We need the piece between a swinging support arm and a telemetry screen that lies flat on it, face up. Take the pivot axis, which is vertical, as the datum.

The screen has four M4 threads in its back, in a square of either 75 or 100 mm, centred on the pivot. It stands on 6 mm spacers, so there is room for the pivot's screw head underneath. Below, the piece turns on a 38 mm plastic friction disc. An M8 screw passes down through both, with a disc spring under its head.

The screen weighs up to 3 kg, and four times that in a hard landing. The piece is seen and touched, in a dry room. Two a year.

Both hole squares lie on the same two diagonals, so the plate can be a cross: two bars 18 mm wide, with round ends, over a 56 mm hub. That leaves out the metal between the arms. It is cut flat by laser from DC01 steel, tumbled to soften the edges and painted black.

The hub covers the 38 mm friction disc all round, and its 8.3 mm hole turns closely on the M8 screw. Eight 4.5 mm holes serve the two screen sizes.

The plate has to be thin for lightness, yet not bend. In the landing each of the four screws carries 30 N. With the 100 mm pattern a screw sits 71 mm out, 43 mm beyond the hub's edge: 1.28 N m on an 18 x 2 mm section, or 107 MPa. This steel yields from about 140 MPa, so 2 mm is enough.

The model, in CadQuery:

```python
"""Monitor plate."""

import math
import cadquery as cq

CLEAR = {3: 3.4, 4: 4.5, 5: 5.5, 6: 6.6, 8: 9}  # clearance holes
PIVOT_D = 8.3
VESA, VESA_T, VESA_LOBE, VESA_HUB = (75, 100), 2, 18, 56

plate = cq.Workplane("XY").circle(VESA_HUB / 2).extrude(VESA_T)
for angle in (45, -45):
    lobe = (
        cq.Workplane("XY")
        .slot2D(VESA[1] * math.sqrt(2) + VESA_LOBE, VESA_LOBE, angle)
        .extrude(VESA_T)
    )
    plate = plate.union(lobe)

plate = plate.faces(">Z").workplane(origin=(0, 0, 0)).hole(PIVOT_D)
for pitch in VESA:  # VESA 75 and 100; a monitor stands on 6 mm spacers, over the pivot screw
    plate = (
        plate.faces(">Z")
        .workplane(origin=(0, 0, 0))
        .rarray(pitch, pitch, 2, 2)
        .hole(CLEAR[4])
    )

result = plate
```
